Three flat seals per motor, 9,000 a year, keep coolant out from under M12 receptacles. One design should serve all three places.

From the receptacle's centre: its flange is 20 mm square with four M3 screws on a 14 mm square. A wiring plug of 7.4 by 3.8 mm has to pass through the middle, and the receptacle's round insert, 8.5 mm across, reaches 2.5 mm behind the flange. Two of the seals lie on a plastic spacer whose opening reaches 8.1 mm from the centre on each side; the third lies on painted aluminium. Each joint closes to 0.85 mm, set by the screws' torque. The seats reach about 100 °C, and the spray is oily.

Oil and 100 °C together rule out ordinary nitrile for long service, so the sheet is FKM. The shape is flat, and a steel-rule die cuts it at little tool cost.

At 1 mm thick it is squeezed by 15% when the joint closes to 0.85. The outline is 20.5 mm square, a quarter millimetre past the flange on each side, so a gasket that lies slightly off still fills the flange's edge. On the spacer that leaves a pressed land of 1.9 mm outside the opening.

The 9 mm bore passes the wiring plug, whose diagonal is 8.3 mm, and clears the 8.5 mm insert by 0.25 mm all round. The screw holes are 3.2 mm, close round M3, so the screws hold the gasket in place while the receptacle is fitted. Between hole and edge 1.65 mm of rubber remains.

The part in build123d (millimetres):

```python
"""Plug gasket."""

from build123d import *

GASKET_T = 1
PLUG_FLANGE = 20
PLUG_PITCH = 14
PLUG_HOLE = 9
BLOCK_R = 2.5
CLEAR = {3: 3.4, 4: 4.5, 5: 5.5, 6: 6.6}


def square_of(pitch):
    return [(sx * pitch / 2, sy * pitch / 2) for sx, sy in ((1, 1), (-1, 1), (-1, -1), (1, -1))]


def gasket(length, width, corner, bore, spots):
    with BuildPart() as part:
        with BuildSketch():
            RectangleRounded(length, width, corner)
            Circle(bore / 2, mode=Mode.SUBTRACT)
            with Locations(*spots):
                Circle(CLEAR[3] / 2 - 0.1, mode=Mode.SUBTRACT)
        extrude(amount=GASKET_T)
    return part.part


PLUG_GASKET = (PLUG_FLANGE + 0.5, PLUG_FLANGE + 0.5, BLOCK_R, PLUG_HOLE, square_of(PLUG_PITCH))

result = gasket(*PLUG_GASKET)
```
